- Job: holds a sliding brake caliper to the knuckle and takes the drag of both pads.
- Datum: piston axis and disc mid-plane; "up" is away from the wheel axis, which lies 96 mm down.
- Knuckle: two M12 x 1.25 bolts at ±65, 51.5 down; face 32 mm inboard.
- Disc: 236 x 17 mm.
- Pad ears in spring clips: slots 125 mm between backs, 13.5 high, tops 9.5 down. The clips grip faces 30.5 mm either side of the mid-plane.
- Two sliding pins at ±66.5, 14 up: shanks 9.9 and 9.6 mm, tips 12.5 mm outboard. The thinner one carries a rubber bush near its tip, 10.3 mm in diameter when free. Their 12 mm shoulders stand 31.85 mm inboard and must stop 1 mm further outboard.
- Pin boots: grooves 15.3 mm in diameter, 2.5 wide, from 31 mm inboard.
- The cylinder's mouth comes to 27.5 mm inboard, between the legs.
- The caliper's bridge also passes between the legs, up to 105 mm wide there, and its fingers reach 18 mm down.
- Load: 6.2 kN a pad, either way.
- Salt and water. 100,000 a year.

The drag of the outer pad has to get round the disc to the knuckle, so this is a stiff frame: ductile iron, sand cast with a core for the disc gap, then zinc plated.

- The legs are 20 mm thick and start 10.5 mm from the mid-plane, 2 mm clear of the disc. They join over its rim.
- The slots are in line and broached in one stroke. Their lower back corners have a 3.8 mm radius, as the torque passes there. By estimate that corner is close to yield at full drag and must be tested.
- The pin bores are 10 mm, reamed 50 mm deep in one set-up. Each starts with a 12.5 mm counterbore and a 118° cone, which stops the pin's shoulder. About 3 mm of iron is left between bore and disc gap.
- The cross bar is 7 mm thick and ends 24.5 mm inboard, 3 mm clear of the cylinder's mouth.

The model, in FreeCAD:

```python
"""Carrier. The piston's axis is z, pointing inboard, and y points up. The disc's mid-plane is at z = 45.5, not at the origin."""

from math import copysign, radians, tan
import FreeCAD as App
import Part
from FreeCAD import Vector

DISC_D, DISC_T, DISC_Y, DISC_Z = 236, 17, -96, 45.5  # the car's disc: the piston pushes on the middle of its track
DISC_GAP, DISC_GAP_R = DISC_T + 4, DISC_D / 2 + 2.5
PIN_X, PIN_Y = 66.5, 14
MOUNT_X, MOUNT_Y = 65, -51.5
STOCK = 1.5  # on cast faces that are machined
SEAT_ANGLE = 118  # the cone seats of the pins
SPOT_D = 28
LEG_T, BAR_LOW, BAR_Z, MOUNT_Z, COLLAR_Z = 20, 63, 70, 77.5, 80.5
OUTER_LEG_Z, INNER_LEG_Z = DISC_Z - DISC_GAP / 2 - LEG_T, DISC_Z + DISC_GAP / 2
LEG_TOP = INNER_LEG_Z + LEG_T
PAD_SEAT = [(78, 25, 11), (56.5, 25, 10), (56.5, 7, 7), (65, -3.5, 3), (57, -5.5, 2.6), (57, -21.5, 1), (54.5, -21.5, 2), (51.5, -25, 2), (17, -25, 10)]
INNER_LEG = [(29, -47, 35), (50, -56.4, 20), (65, -73.5, 15), (84, -52.7, 18), (84, 0, 20), *PAD_SEAT, (0, -31, 30)]
OUTER_LEG = [(0, -29, 65), (36, -35, 30), (66, -35, 18), (84, -13, 15), (84, 0, 20), *PAD_SEAT, (0, -22.5, 60)]  # its tie bar clears the disc's hat
GATE, GATE_AT = (2, 22, 12), (83.2, -16)  # a flat on each side, where the riser is cut off
BAR_X = 51
MOUNT_R = 13.2
MOUNT_D = 12
SLOT_X, SLOT_Y, SLOT_H = 62.5, -9.5, 13.5
SLOT = [(SLOT_X, SLOT_Y - SLOT_H, 3.8), (SLOT_X, SLOT_Y, 1.5)]  # the lower corner is well rounded, as the brake's torque passes it
PIN_BORE, PIN_PILOT, PIN_BORE_L, PIN_SEAT_D, PIN_SEAT_L = 10, 9.7, 50, 12.5, 4
PIN_BOSS_R, COLLAR_D, COLLAR_GROOVE_D, COLLAR_GROOVE_Z, BEAD_W = 10.4, 18, 15.3, LEG_TOP + 0.5, 2.5


def outline(half, z=0, inset=0):
    """A wire that is symmetric about the y axis, from the corners (x, y, radius) of its right half."""
    corners = half + [(-x, y, r) for x, y, r in reversed(half) if x]
    points = [Vector(x, y, z) for x, y, _ in corners]
    normals = [Vector(0, 0, 1).cross((q - p).normalize()) for p, q in zip(points, points[1:] + points[:1])]
    edges = []
    for i, (_, _, r) in enumerate(corners):
        a, b = normals[i - 1], normals[i]
        bend = copysign(r, a.cross(b).z)  # negative in a hollow corner
        center = points[i] + (a + b) * (bend / (1 + a.dot(b)))
        start = center + a * (inset - bend)
        if i:
            edges.append(Part.LineSegment(end, start).toShape())
        else:
            first = start
        end = center + b * (inset - bend)
        if r:
            middle = center + (a + b).normalize() * (inset - bend)
            edges.append(Part.Arc(start, middle, end).toShape())
    edges.append(Part.LineSegment(end, first).toShape())
    return Part.Wire(edges)


def profile_along_y(half):
    """A bar along y, with its outline drawn in x and z."""
    face = Part.Face(outline(half).rotated(Vector(0, 0, 0), Vector(1, 0, 0), 90))
    return face.translated(Vector(0, -80, 0)).extrude(Vector(0, 160, 0))


def drafted(half, foot, end, angle):
    """The outline, drawn from one level to another with draft."""
    inset = abs(end - foot) * tan(radians(angle))
    return Part.makeLoft([outline(half, foot), outline(half, end, inset)], True, True)


def bosses(radius, at, foot, end, angle):
    """A round boss with draft on each side."""
    height = end - foot
    return pair(Part.makeCone(radius, radius - height * tan(radians(angle)), height, Vector(*at, foot)))


def pair(shape):
    return Part.makeCompound([shape, shape.mirror(Vector(0, 0, 0), Vector(1, 0, 0))])


def rings(at, outside, low, high, inside=0):
    body = Part.makeCylinder(outside / 2, high - low, Vector(*at, low))
    if inside:
        body = body.cut(Part.makeCylinder(inside / 2, high - low, Vector(*at, low)))
    return pair(body)


def point(d, angle=140):
    """The length of a drill's point."""
    return d / 2 / tan(radians(angle / 2))


def bar_edge(e):
    """An edge around the top of the legs and the cross bar."""
    box = e.BoundBox
    across = box.XLength < 0.01 and abs(e.CenterOfMass.x) < BAR_X + 5  # where the bar's step runs smoothly into its rounds
    return e.CenterOfMass.z > BAR_LOW + 1 and box.ZLength < 5 and not across


def carrier_casting():
    # the cross bar is thinner than the legs
    above = profile_along_y([(BAR_X, BAR_Z, 2), (BAR_X + 2.5, LEG_TOP, 2), (90, LEG_TOP, 0), (90, COLLAR_Z, 0)])
    below = profile_along_y([(BAR_X + 1, INNER_LEG_Z - 1, 0), (BAR_X - 5, BAR_LOW, 4)])
    inner = drafted(INNER_LEG, INNER_LEG_Z, LEG_TOP + 1, 2).cut(above).cut(below)
    inner = inner.makeFillet(1.2, [e for e in inner.Edges if bar_edge(e)])
    inner = inner.fuse(bosses(MOUNT_R, (MOUNT_X, MOUNT_Y), BAR_Z - 2, MOUNT_Z + STOCK, 2))
    sides = [f for f in inner.Faces if isinstance(f.Surface, Part.Cone) and f.BoundBox.ZMax > MOUNT_Z]
    inner = inner.makeFillet(1.2, [e for f in sides for e in f.Edges if e.BoundBox.ZMax < MOUNT_Z])
    inner = inner.fuse(bosses(PIN_BOSS_R, (PIN_X, PIN_Y), INNER_LEG_Z, COLLAR_Z + STOCK, 1.5))

    disc_gap = Part.makeCylinder(DISC_GAP_R, DISC_GAP, Vector(0, DISC_Y, OUTER_LEG_Z + LEG_T))
    disc_gap = disc_gap.makeFillet(3, [e for e in disc_gap.Edges if isinstance(e.Curve, Part.Circle)])
    gate_corner = Vector(GATE_AT[0] - GATE[0] / 2, GATE_AT[1] - GATE[1] / 2, INNER_LEG_Z)
    gates = pair(Part.makeBox(*GATE, gate_corner))
    outer = drafted(OUTER_LEG, INNER_LEG_Z, OUTER_LEG_Z, 1.2)
    outer = outer.makeFillet(1.5, min(outer.Faces, key=lambda f: f.CenterOfMass.z).Edges)
    return outer.cut(disc_gap).fuse(inner).fuse(gates).removeSplitter()


part = carrier_casting().cut(Part.Face(outline(SLOT)).extrude(Vector(0, 0, COLLAR_Z)))

part = part.cut(rings((MOUNT_X, MOUNT_Y), SPOT_D, MOUNT_Z, MOUNT_Z + 2 * STOCK))
part = part.cut(rings((MOUNT_X, MOUNT_Y), MOUNT_D, 0, MOUNT_Z))
sink_r = MOUNT_D / 2 + 1  # also its depth, at 90 degrees
part = part.cut(pair(Part.makeCone(0, sink_r, sink_r, Vector(MOUNT_X, MOUNT_Y, MOUNT_Z - sink_r))))

# the seat's cone stops the pin and leads its bush in
pin_profile = [
    (0, 0),
    (PIN_SEAT_D / 2, 0),
    (PIN_SEAT_D / 2, -PIN_SEAT_L),
    (PIN_BORE / 2, -PIN_SEAT_L - point(PIN_SEAT_D - PIN_BORE, SEAT_ANGLE)),
    (PIN_BORE / 2, -PIN_BORE_L),
    (PIN_PILOT / 2, -PIN_BORE_L),
    (PIN_PILOT / 2, -PIN_BORE_L - 1),
    (0, -PIN_BORE_L - 1 - point(PIN_PILOT)),
    (0, 0),
]
pin_face = Part.Face(Part.makePolygon([Vector(PIN_X + r, PIN_Y, COLLAR_Z + z) for r, z in pin_profile]))
pin_holes = pair(pin_face.revolve(Vector(PIN_X, PIN_Y, 0), Vector(0, 0, 1), 360))
part = part.cut(rings((PIN_X, PIN_Y), SPOT_D, COLLAR_Z, COLLAR_Z + 2 * STOCK)).cut(pin_holes)
part = part.cut(rings((PIN_X, PIN_Y), SPOT_D, COLLAR_GROOVE_Z, COLLAR_Z, COLLAR_D))
part = part.cut(rings((PIN_X, PIN_Y), SPOT_D, COLLAR_GROOVE_Z, COLLAR_GROOVE_Z + BEAD_W, COLLAR_GROOVE_D))

result = part
Part.show(result)
```
